A sheet-steel switch box hung on overhead busway is a U-shaped channel of 1.5 mm sheet, and this piece closes the end that carries the cover's hinges. The channel is 218 mm high inside and 152.6 mm deep from its front rim to its rear wall. On the outside face sit two hinge leaves, 30 mm high, centred 75.3 mm above and below mid-height and reaching from 20 to 46 mm behind the rim; they carry a cover of about 1.2 kg, 328 mm wide. An M5 earth stud stands inside, 52.5 mm below mid-height and 18 mm behind the rim. The box is used indoors, and 2,000 are needed a year.

The load is small: 12 N of cover, acting 164 mm out, pulls the upper hinge leaf with about 12 × 164 / 150.6 = 13 N. Sheet of 1.5 mm DC01 carries that, and it matches the channel, which suits spot welding. Laser cutting and folding need no tool of their own at 2,000 a year.

The wall is a flat panel with three flanges, each reaching 14 mm into the box, at top, bottom and rear. They lap the channel's inside faces and give room for the weld electrodes. The top and bottom flanges stop 3.8 mm short of the rear face, and the rear flange stops 3.8 mm short at each end, so the folds do not collide in the corners. All bends share one inside radius of 1.5 mm. The front edge stays plain and lies level with the channel's rim. Powder coating follows welding, with the earth stud masked.

The model, in OpenSCAD:

```openscad
// End wall.
// x runs into the box from the wall's outside face, y runs rearward from
// 1.9 mm in front of the channel's rim, and z = 0 is mid-height.

$fn = 96;

T = 1.5;
RELIEF = 0.8;
HEIGHT = 225;
RIM = 1.9;
BACK = 156;
TOP = 223;
MID = HEIGHT / 2;
REAR = BACK - T;
CEILING = TOP - T;
FLANGE = 14;  // spot-welded laps

edge = CEILING - MID - T / 2;
flat = edge - 1.5 * T;  // half the web between its bends

// The section of a sheet bent around a core, with inside radius t.
// The core's corners are the centres of the bends.
module bent(t) {
    difference() {
        offset(r = 2 * t) children();
        offset(r = t) children();
    }
}

// Web with the top and bottom flanges
module channel() {
    intersection() {
        bent(T)
            translate([2 * T, -flat])
                square([2 * FLANGE, 2 * flat]);
        translate([0, -HEIGHT / 2])
            square([FLANGE, HEIGHT]);
    }
}

// Web with the rear flange
module angle() {
    intersection() {
        bent(T)
            translate([2 * T, -FLANGE])
                square([2 * FLANGE, REAR - 2 * T + FLANGE]);
        translate([0, RIM])
            square([FLANGE, BACK]);
    }
}

union() {
    translate([0, REAR - 2 * T - RELIEF, 0])
        rotate([90, 0, 0])
            linear_extrude(REAR - 2 * T - RELIEF - RIM)
                channel();
    linear_extrude(2 * (flat - RELIEF), center = true)
        angle();
}
```
